- Holds two cable bundles where they enter a robot's base, before they loop round its turning axis.
- Datum: midway between two M8 threads, 130 apart, in an upright face that looks to the rear. x is forward, y left, z up.
- The face belongs to a lug 30 deep, whose underside is at z -10.
- Bundles hang below z -22, centred at x 52. One at y 60 has a strap with two M6 screws 76 apart; one at y -40 has a strap with screws 62 apart. Both run forward and to the left, at 45° to x.
- It goes in from the rear through a window 280 wide and 130 high, with the cables already strapped on.
- Load: 200 N down, from the cables' weight and drag.
- 1,500 robots a year, one in each.

Strapping the cables inside the base would be blind work, so the hanger is a loose shelf that is loaded outside and then held by two screws that can be reached from the rear.

It is a single bend in 4 mm DC01, 200 mm wide, which passes the window. The short upright leg takes the two M8 screws. The shelf runs forward under the lug with 8 mm of air and carries the bundles on its underside.

The thickness comes from the threads. The straps screw straight into the sheet, and 4 mm gives M6 four turns without loose nuts. Strength has plenty in hand: 200 N at 52 mm bends the 200 × 4 mm section to 20 MPa. The threaded pairs are set aslant, so the bundles leave at 45°. The finish is zinc.

The part in OpenSCAD (millimetres):

```openscad
// Cable hanger. The origin lies on the robot's turning axis (J1), level with the underside of the base's foot; the brief's datum is at x -232, y 0, z 118.

$fn = 96;
eps = 0.1;

CLEAR_M8 = 9;
BASE_CLAMP_X = -180;
BASE_CLAMP_Z = 96;
BASE_SEAT_X = -232;
LOOP_HEADING = 45;  // the bundles leave their clamps aslant, into a loop round the J1 axis
CLAMP_SPAN = 76;
LINED_SPAN = 62;
HANGER_SCREWS = [[-65, 118], [65, 118]];  // y, z

// Bent sheet
thick = 4;
radius = 1.5 * thick;  // inside the bend
start = -92;  // y
end = 108;
left = BASE_SEAT_X - thick;
right = BASE_CLAMP_X + 48;
top = 130;
thread = 6;  // M6, right through the sheet

// A w by h rectangle from the origin, rounded at the origin only.
module rounded_corner(w, h, r) {
    hull() {
        translate([r, r]) circle(r);
        polygon([[w, 0], [w, h], [0, h]]);
    }
}

module sheet() {
    w = right - left;
    h = top - BASE_CLAMP_Z;
    translate([left, end, BASE_CLAMP_Z])
        rotate([90, 0, 0])
            linear_extrude(end - start)
                difference() {
                    rounded_corner(w, h, radius + thick);
                    translate([thick, thick]) rounded_corner(w, h, radius);
                }
}

// A pair of tapped holes, square to the bundle.
module screw_pair(y, span) {
    translate([BASE_CLAMP_X, y, BASE_CLAMP_Z - eps])
        rotate(LOOP_HEADING + 90)
            for (u = [-span / 2, span / 2])
                translate([u, 0, 0]) cylinder(d = thread, h = thick + 2 * eps);
}

difference() {
    sheet();

    // hanger screws
    for (p = HANGER_SCREWS)
        translate([left - eps, p[0], p[1]])
            rotate([0, 90, 0]) cylinder(d = CLEAR_M8, h = thick + 2 * eps);

    // clamp screws
    screw_pair(60, CLAMP_SPAN);

    // clip screws
    screw_pair(-40, LINED_SPAN);
}
```
